- A robot's shoulder gear has no flange of its own. This part fixes it in the cast aluminium cheek and carries its reaction torque, 221 N·m at the peak.
- Datum: the gear's axis, on the cheek's outer face; x forward, z up.
- Gear: Ø112 case, flush with the cheek's face and centred by the cheek's bore. Ten M5 threads on Ø100, the first at 18°. A Ø80 nose stands 18 mm out.
- Cheek: flat, and free to be tapped outside the bore.
- A cover's bosses, Ø14, come down to the cheek at (54, −41), (38, 53) and (−59, 27).
- A belt and its pulley turn from 18.5 mm above the cheek; screw heads must stay below that.
- Sheltered from splashes. 200 a year.

The job is to bridge from the gear's face to the cheek, so a flat ring is enough. It is cut by laser from 8 mm 6061-T6 plate and drilled in a jig. The cheek's bore already centres the gear, so the ring needs no turned fit. Its bore is 81 mm, 0.5 mm clear of the nose all round.

Ø130 outside gives 9 mm of overlap on the cheek. Three Ø16 notches let the cover's bosses through with 1 mm all round.

Sixteen M4 screws would fit on Ø121, but three would stand in the notches, so thirteen remain. At 3 N·m they grip 13 × 3,750 N × 0.125 × 60.5 mm = 369 N·m. The ten M5 at 7 N·m grip 10 × 7,000 N × 0.125 × 50 mm = 437 N·m. Both exceed 221.

With washers, the M5 heads end 14 mm above the cheek, 4.5 mm under the pulley.

CAD program (CadQuery, mm):

```python
"""J2 mount ring. J2 is the shoulder's axis. The ring is drawn flat: x is forward, y is up (the brief's z), and z points out from the cheek's face at z = 0."""

import math
import cadquery as cq

J2_X, J2_Z = 35, 410
CLEAR = {4: 4.5, 5: 5.5}  # ISO 273
WASHER = {4: 9}  # ISO 7089, outside diameter
REDUCER_CAP = 80
CASE_RING = (100, 10, 5, 18)  # a bolt circle: circle, count, thread, start
MOUNT, MOUNT_RING = (130, 8, 16), (121, 16, 4, 12)
DOME_SCREWS = [(89, 369), (73, 463), (-24, 437)]


def around(ring):
    circle, count, _, start = ring
    turns = [math.radians(start + 360 * k / count) for k in range(count)]
    return [(circle / 2 * math.cos(t), circle / 2 * math.sin(t)) for t in turns]


def mount_screws():
    """About J2; those that would stand in a notch of the ring are left out."""
    return [spot for spot in around(MOUNT_RING) if min(math.dist(spot, notch) for notch in mount_notches()) > (MOUNT[2] + WASHER[MOUNT_RING[2]]) / 2]


def mount_notches():
    return [(x - J2_X, y - J2_Z) for x, y in DOME_SCREWS]


outside, thick, notch = MOUNT

result = (
    cq.Workplane("XY")
    .circle(outside / 2)
    .circle((REDUCER_CAP + 1) / 2)
    .extrude(thick)
    .pushPoints(mount_notches())
    .circle(notch / 2)
    .cutBlind(thick)
    .pushPoints(around(CASE_RING))
    .circle(CLEAR[CASE_RING[2]] / 2)
    .cutBlind(thick)
    .pushPoints(mount_screws())
    .circle(CLEAR[MOUNT_RING[2]] / 2)
    .cutBlind(thick)
)
```
